Design the wall between the cabin and the battery bay of a two-seat electric aircraft. If a pack burns, flame and smoke must stay behind it for five minutes.

Heights are from the ground, x from the centre line.
- It lies on the flat rear faces of two frame posts at x = ±385. M8 bolts pass through both at heights 1200, 1325, 1378, 1430, 1555, 1608, 1660 and 1720.
- The bolts carry the packs; the wall is only clamped.
- All round it meets the inner face of a curved body skin, about 1.36 m across, through a soft seal.
- A level bay roof joins it at height 1897.
- A 32 mm strut crosses its plane at x = ±347, between heights 790 and 870.
- A cable loom needs a 44 mm hole on the centre line at 1680.
- Electrical boxes of up to 1.1 kg hang on its rear, on M4 screws.
- So do two fuse decks of about 1.3 kg, each on four M5 posts, at x = ±13 and ±291 and heights 1779 and 1871. Four cleats below them, with two M4 screws each, hold their cables.
- The charging inlet's bracket is held by two M5 screws near x = -610, 33 mm above and below height 1410.
- Six cleats on the skin are tied to it by 4.2 mm screws, at x = ±610 and heights 1235 and 1830, and at x = ±200 and height 865.

Keep it light. 100 a year.

Fire decides the material. Aluminium melts near 600 °C, well below a burning cell, so the wall is stainless steel. Since the bolts take the packs' load straight into the posts, 0.5 mm is enough, and a sheet of 1.35 × 1.08 m weighs under 6 kg.

It is laser-cut, which gives the curved outline and most of the holes without a tool. The edge stops 2.5 mm short of the skin, so the body can flex between its cleats without touching it and the seal bridges the gap. Notches 34 mm wide leave nearly 3 mm on each side of the struts at the edge. But the struts lean, and above each one the notch stays open by 11 mm, out of the seal's reach.

The one fold is a flange along the top, 1160 mm wide and 24 mm deep, turned toward the cabin. It stiffens the upper edge and takes eight rivets from the bay roof. Beyond each of its ends a slit 1.5 mm high and about 50 mm long stays open under the roof.

The loom's hole has a grommet that swells in a fire. But only six 5 mm cables run through its 36 mm bore, and smoke passes round them before it swells.

Seal and grommet alone, then, don't hold back flame and smoke at the two notches, the two slits and the loom's hole. So all five are filled with fire sealant, the last one round its cables. It is laid from the battery bay, 10 mm thick, once struts, roof and cables are in. I chose a silicone paste made for engine fire walls, which withstands a flame of 1100 °C for 15 minutes; the wall needs five. All of it weighs under 50 g. It stays soft, so the struts can move a little, but whoever changes a strut or a cable must renew it.

CAD program (CadQuery, mm):

```python
"""Bulkhead. The fire wall. It follows the skin all round, and its flange carries the bay's roof.
Fire sealant fills the notches round the struts, the slits beyond the flange's ends and the loom's hole."""

import math
import cadquery as cq

POD = [(586, -1000, -750, -550, 16, 2.4, 2.4), (596, -1305, -700, -215, 370, 3.4, 3.2), (640, -1430, -620, 30, 545, 4.8, 3.5),
       (760, -1470, -480, 295, 640, 5, 3.6), (920, -1490, -330, 540, 668, 5, 3.6), (1120, -1502, -230, 740, 685, 5, 3.6),
       (1380, -1338, -200, 910, 705, 5, 3.6), (1650, -1068, -200, 960, 695, 5, 3.6), (1830, -820, -200, 975, 680, 5, 3.6),
       (1905, -710, -200, 990, 662, 4.8, 3.6), (1935, -645, -130, 875, 630, 4.3, 3.6), (1952, -604, -50, 798, 614, 4, 3.4),
       (1980, -600, -50, 790, 610, 4, 3.4)]
RIDGE, RIDGE_W = 2.5, 400  # a faint ridge along the middle gives the halves their draft
SKIN = 5.8
HATCH_AT = (490, 1410)
INLET_SUNK = 6
INLET_NECK = 30
INLET_FLANGE = (90, 5)
BRACKET_T = 3
BRACKET_W = 100
BRACKET_FOOT = 50
CLEATS_Z = (1235, 1830)
CLEAT_X = 595
BELLY_CLEAT = (200, 880)
HUB_STAY_Z = (1660, 1720)
FRAME = (40, 80)
FRAME_X = 385
POST_Y = 330
BULKHEAD_T = 0.5
BULKHEAD_Y = POST_Y + FRAME[1] / 2
BULKHEAD_EDGE = SKIN + 2.5
BULKHEAD_FLANGE = (1160, 24)
BAY_ROOF_Z = 1897
ROOF_RIVETS_X = (90, 240, 390, 540)
RIVET_HOLE = 4.9
LOOM_HOLE = 44
BULKHEAD_LOOM_Z = 1680
KNEE_Z = 750
SADDLE_X = 347
STRUT_D = 32
SHOULDER_Z = 1608
STAY_Z = 1405
STAY_FOOT = 44
PACKS_Z = (1170, 1400)
PACK_BOLTS_Z = (30, 155)
DECK_X = 152
DECK_Z = 1835
DECK_POST_X = 139
DECK_POSTS_Y = (-56, 36)
FEEDER_LUG_X = 122
FEEDER_CLEAT = (32, 16, 48, 20)
FEEDER_CLEAT_Y = -123
UNITS = {"Converter": (180, 110, 45, 160), "Backup battery": (150, 70, 65, 120),
         "Charge controller": (130, 70, 30, 110), "Rail fuse": (60, 26, 30, 40)}
CLEAR = {4: 4.5, 5: 5.5, 8: 9}


def faired(rows, count, ease):
    """Rows on the cubic B-spline that the given rows control, closer together at its ends."""
    spans, out = len(rows) - 3, []
    knots = [0] * 3 + list(range(spans + 1)) + [spans] * 3
    for i in range(count):
        t = spans * (i / (count - 1) - ease * math.sin(2 * math.pi * i / (count - 1)))
        k = min(int(t), spans - 1)
        d = list(rows[k:k + 4])
        for r in (1, 2, 3):
            for j in range(3, r - 1, -1):
                a = (t - knots[k + j]) / (knots[k + j + 4 - r] - knots[k + j])
                d[j] = [p + (q - p) * a for p, q in zip(d[j - 1], d[j])]
        out.append(d[3])
    return out


def superellipse(c, s, n):
    return (abs(c) ** n + abs(s) ** n) ** (-1 / n)


def waterline(z, front, mid, rear, half, ahead, behind, count=56):
    ring = []
    for k in range(count):
        c, s = -math.sin(2 * math.pi * k / count), math.cos(2 * math.pi * k / count)
        n, long = (ahead, mid - front) if s < 0 else (behind, rear - mid)
        r = superellipse(c, s, n)
        ring.append(cq.Vector(half * r * c, mid + long * r * s, z))
    return ring


def ridge(x):
    return math.tan(math.radians(RIDGE)) * max(0, RIDGE_W - abs(x)) ** 2 / (2 * RIDGE_W)


def normals(net):
    """The outward normals of a skin. Its rings run upward; the first ring is flat, the last is upright."""
    out, last = [[cq.Vector(0, 0, -1)] * len(net[0])], len(net) - 1
    for j in range(1, len(net)):
        ring = net[j]
        if j < last:
            rises = [b - a for a, b in zip(net[j - 1], net[j + 1])]
        else:
            rises = [cq.Vector(0, 0, 1)] * len(ring)
        out.append([(ring[(k + 1) % len(ring)] - ring[k - 1]).cross(rise).normalized() for k, rise in enumerate(rises)])
    return out


def loop(ring):
    return cq.Wire.assembleEdges([cq.Edge.makeSpline(ring, periodic=True, parameters=list(range(len(ring) + 1)))])


def pod_net():
    net = [waterline(*row) for row in faired(POD, 31, 0.12)]
    return [[p + n * ridge(p.x if j else 0) for p, n in zip(*rows)] for j, rows in enumerate(zip(net, normals(net)))]


pod = cq.Solid.makeLoft([loop(ring) for ring in pod_net()])
pod_skin = next(face for face in pod.Faces() if face.geomType() != "PLANE")


def on_skin(inside, way):
    """Where a line from inside the pod leaves its skin, and the outward normal there."""
    inside, way = cq.Vector(*inside), cq.Vector(*way)
    line = cq.Edge.makeLine(inside, inside + way * 2000).intersect(pod)
    point = max((v.Center() for v in line.Vertices()), key=lambda p: p.dot(way))
    return point, pod_skin.normalAt(point)


def skin_line(points, depth):
    """A line at a depth under the skin, from pairs of a point inside the pod and a way out."""
    line = []
    for inside, way in points:
        point, normal = on_skin(inside, way)
        way = cq.Vector(*way)
        line.append(point - way * (depth / normal.dot(way)))
    return line


def pair(x, z):
    return [(x, z), (-x, z)]


# Places of the holes, as x and z on the sheet
BULKHEAD_BACK = BULKHEAD_Y + BULKHEAD_T
STAY_POST_Z = STAY_Z - STAY_FOOT / 2 - 5
POST_HOLES = [at for z in (*(z + up for z in PACKS_Z for up in PACK_BOLTS_Z), *HUB_STAY_Z, STAY_POST_Z, SHOULDER_Z)
              for at in pair(FRAME_X, z)]
ON_BULKHEAD = (("Converter", (505, -505), 1735), ("Backup battery", (505, -505), 1840),
               ("Charge controller", (-505,), 1560), ("Rail fuse", (475, -475), 1640))
DECK_POSTS = [(deck + x, DECK_Z + y) for deck in (DECK_X, -DECK_X) for y in DECK_POSTS_Y for x in (DECK_POST_X, -DECK_POST_X)]
FEEDER_CLEAT_SCREWS = [(deck + lug + s * FEEDER_CLEAT[3] / 2, DECK_Z + FEEDER_CLEAT_Y)
                       for deck in (DECK_X, -DECK_X) for lug in (FEEDER_LUG_X, -FEEDER_LUG_X) for s in (1, -1)]
BULKHEAD_UNIT_SCREWS = [(x + s * UNITS[name][3] / 2, z) for name, across, z in ON_BULKHEAD for x in across for s in (1, -1)]
CLEAT_SCREWS = [at for x, z in (*((CLEAT_X + 15, z) for z in CLEATS_Z), (BELLY_CLEAT[0], BELLY_CLEAT[1] - 15)) for at in pair(x, z)]

# The charging inlet's bracket stands square to the skin, with its foot on the bulkhead
hatch, out = on_skin((0, *HATCH_AT), (-1, 0, 0))
HATCH_HOLE_AT = cq.Location(cq.Plane(hatch, cq.Vector(0, -1, 0) + out * out.y, out))
INLET_SEAT = -INLET_SUNK - INLET_NECK - INLET_FLANGE[1]
INLET_LEAN = math.degrees(math.asin(out.y))
BRACKET_FOLD = (HATCH_AT[0] - BULKHEAD_BACK - BRACKET_T / 2) / math.cos(math.radians(INLET_LEAN)) + (INLET_SEAT - BRACKET_T / 2) * math.tan(math.radians(INLET_LEAN))
BRACKET_FOOT_AT = HATCH_HOLE_AT * cq.Location(cq.Vector(BRACKET_FOLD, 0, INLET_SEAT - BRACKET_T / 2), cq.Vector(0, 1, 0), INLET_LEAN - 90)
BRACKET_SCREWS = []
for s in (1, -1):
    x, _, z = (BRACKET_FOOT_AT * cq.Location(cq.Vector(-BRACKET_FOOT + 15, s * BRACKET_W / 3, BRACKET_T / 2))).toTuple()[0]
    BRACKET_SCREWS.append((x, z))

y, top, (width, flange), t = BULKHEAD_BACK, BAY_ROOF_Z - 3 * BULKHEAD_T, BULKHEAD_FLANGE, BULKHEAD_T
rays = [((0, y, 1300), (math.sin(a), 0, -math.cos(a))) for a in map(math.radians, range(0, 90, 6))]
rays += [((0, y, z), (1, 0, 0)) for z in (*range(1300, 1850, 70), 1850, 1875, top)]
edge = [(p.x, p.z) for p in skin_line(rays, BULKHEAD_EDGE)]

# The sheet, one half mirrored, with a notch round each strut
notch = (
    cq.Workplane("XZ", origin=(0, BULKHEAD_Y, 0))
    .center(SADDLE_X, KNEE_Z + 50)
    .slot2D(160, STRUT_D + 2, 90)
    .extrude(5, both=True)
)
bulkhead = (
    cq.Workplane("XZ", origin=(0, BULKHEAD_Y, 0))
    .moveTo(*edge[0])
    .spline(edge[1:], includeCurrent=True)
    .lineTo(0, top)
    .close()
    .extrude(-t)
    .cut(notch)
    .mirror("YZ", union=True)
)

# The folded flange under the bay's roof
roof_flange = (
    cq.Workplane("YZ")
    .moveTo(y, top - 10)
    .lineTo(y, BAY_ROOF_Z - 2 * t)
    .tangentArcPoint((y - 2 * t, BAY_ROOF_Z), relative=False)
    .lineTo(y - flange, BAY_ROOF_Z)
    .lineTo(y - flange, BAY_ROOF_Z - t)
    .lineTo(y - 2 * t, BAY_ROOF_Z - t)
    .tangentArcPoint((y - t, BAY_ROOF_Z - 2 * t), relative=False)
    .lineTo(y - t, top - 10)
    .close()
    .extrude(width / 2, both=True)
)
bulkhead = bulkhead.union(roof_flange)

# Holes through the sheet
for places, d in (
    (POST_HOLES, CLEAR[8]),
    (BULKHEAD_UNIT_SCREWS + FEEDER_CLEAT_SCREWS + CLEAT_SCREWS, CLEAR[4]),
    (BRACKET_SCREWS + DECK_POSTS, CLEAR[5]),
    ([(0, BULKHEAD_LOOM_Z)], LOOM_HOLE),
):
    drills = cq.Workplane("XZ", origin=(0, y + 1, 0)).pushPoints(places).circle(d / 2).extrude(2 + t)
    bulkhead = bulkhead.cut(drills)

# Rivet holes through the flange
rivets = (
    cq.Workplane("XY", origin=(0, 0, BAY_ROOF_Z - 4))
    .pushPoints([at for x in ROOF_RIVETS_X for at in pair(x, y - flange + 10)])
    .circle(RIVET_HOLE / 2)
    .extrude(5)
)
bulkhead = bulkhead.cut(rivets)

result = bulkhead
```
